End piece of a robot's forearm, to which the wrist is screwed.

- Datum: the wrist housing's end face; the forearm runs away from it.
- Wrist side: socket 82 mm bore, 14.5 deep, with a recess 89 mm wide and 2 deep at its mouth. Six M5 screws come in radially, 8 mm inside the face, at 45°, 90° and 135° either side of a 5 mm key slot.
- Arm side: aluminium tube, 90 mm outside, 84 inside, starting 5 mm from the face, with two opposite holes for M5, 25 mm from its end, one of them in line with the key slot.
- A 4.5 mm cable and its plug, 12 x 10 x 7.5 mm, pass through the middle.
- Peak load 178 N m, in bending or twist.
- The wrist must come off without disturbing the tube.
- 200 a year.

One turned piece of 6061-T6 serves both sides: a spigot for the wrist, a flange, and a sleeve that is bonded into the tube.

The sleeve is 83.7 mm across, which leaves 0.15 mm for epoxy, and 55 mm long. Bending is the worse case: with 178 N m the bond sees 178,000 / (π x 42² x 55) = 0.6 MPa. Two M5 screws through the tube hold it as well. The sleeve's wall is 5 mm, to save weight at the arm's end.

The spigot is 81.98 mm by 14 mm, so it centres with 0.02 mm play. Its rim bears on the floor of the socket's recess, and the 96 mm flange stays 0.2 mm off the housing, so only one face seats. Here the bore narrows to 50 mm. That gives the radial threads 10 mm of depth and still passes cable and plug. A hole for a 5 mm pin makes the key. The finished piece stays bare aluminium.

The part in CadQuery (millimetres):

```python
"""Wrist collar. Bonded in the forearm tube; the wrist's socket goes over its spigot.
z = 0 is the wrist housing's end face; the tube lies toward +z, the key toward +x."""

from math import cos, hypot, radians, sin
import cadquery as cq

PITCH = {3: 0.5, 4: 0.7, 5: 0.8, 6: 1.0, 8: 1.25, 10: 1.5, 12: 1.75}
DRILL_POINT = 0.3  # length of a 118 degree point, in diameters
LEAD = 0.5
PILOT = 0.02
FORE_D = 90
FORE_T = 3
TUBE_LAP = 55
TUBE_PLAY = 0.3
TUBE_SCREW_AT = 25
RIM_W = 3
RIM_T = 2
KEY_L = 10
KEY_OUT = 2.5
KEY_AT = 5
BOLT_START = 22.5
HUB_BOLTS = 8
LINK_PIN = 5
SPIGOT = (82, 14, 5, 12, 8, 3)  # what goes into a socket: diameter, length; its radial screws' size, length, depth under the socket's face, and the wall under their heads
SPOKE_DEPTH = SPIGOT[3] - SPIGOT[5] + 1.5 * PITCH[SPIGOT[2]]
WRIST_COLLAR_T = 5
WRIST_COLLAR_D = 96
WRIST_COLLAR_BORE = 50
WRIST_COLLAR_WALL = 5


def radial(angle, z):
    """A plane through the axis at height z; its own z runs outward."""
    return cq.Plane(origin=(0, 0, z), xDir=(0, 0, 1), normal=(cos(radians(angle)), sin(radians(angle)), 0))


def spokes():
    """The planes of the spigot's radial screws: at 45, 90 and 135 degrees either side of the key."""
    angles = [BOLT_START + (k + 0.5) * 360 / HUB_BOLTS for k in range(HUB_BOLTS)]
    return [radial(angle, -SPIGOT[4]) for angle in angles if 30 < angle % 180 < 150]


def tap(m, z, depth, on):
    """A blind thread from z downward, drilled two pitches further."""
    mouth = cq.Workplane(on).workplane(offset=z)
    thread = mouth.circle(m / 2).extrude(-depth)
    core = mouth.circle(tap_drill(m) / 2).extrude(-depth - 2 * PITCH[m])
    return thread.union(core)


def tap_drill(m):
    return round(m - PITCH[m] + 0.01, 1)


def broken(section):
    """A half section's corners (r, z), with those that have a third number chamfered by it."""
    out = []
    for before, p, after in zip(section[-1:] + section[:-1], section, section[1:] + section[:1]):
        for q in (before, after) if len(p) > 2 else (None,):
            f = p[2] / hypot(q[0] - p[0], q[1] - p[1]) if q else 0
            out.append((p[0] + f * (q[0] - p[0]), p[1] + f * (q[1] - p[1])) if q else p)
    return out


def spigot_section(top=0.0):
    """What goes into a socket, from its foot up to the rim."""
    r = (SPIGOT[0] - PILOT) / 2
    return [(r, -SPIGOT[1], LEAD), (r, -RIM_T), (r + RIM_W, -RIM_T, 0.3), (r + RIM_W, top)]


def wrist_collar_section():
    lap, bore, end = (FORE_D - 2 * FORE_T - TUBE_PLAY) / 2, WRIST_COLLAR_BORE / 2, WRIST_COLLAR_T + TUBE_LAP
    return [(bore, -SPIGOT[1], 1), *spigot_section(0.2), (WRIST_COLLAR_D / 2, 0.2, LEAD), (WRIST_COLLAR_D / 2, WRIST_COLLAR_T, 1), (lap, WRIST_COLLAR_T), (lap, end, 1),
            (lap - WRIST_COLLAR_WALL, end, LEAD), (lap - WRIST_COLLAR_WALL, 0), (bore, 0, 1)]


collar = cq.Workplane("XZ").polyline(broken(wrist_collar_section())).close().revolve(360, (0, 0, 0), (0, 1, 0))

# the key's hole, with its drill point
r = SPIGOT[0] / 2
floor = r + KEY_OUT - KEY_L
key_hole = (
    cq.Workplane("XZ", origin=(0, 0, -KEY_AT))
    .polyline([(floor - DRILL_POINT * LINK_PIN, 0), (floor, LINK_PIN / 2), (r, LINK_PIN / 2), (r, 0)])
    .close()
    .revolve(360, (0, 0, 0), (1, 0, 0))
)
collar = collar.cut(key_hole)

for spoke in spokes():
    collar = collar.cut(tap(SPIGOT[2], r, SPOKE_DEPTH, spoke))

# the tube's screws
tube_screws = cq.Workplane("YZ", origin=(0, 0, WRIST_COLLAR_T + TUBE_SCREW_AT)).circle(5 / 2).extrude(FORE_D, both=True)

result = collar.cut(tube_screws)
```
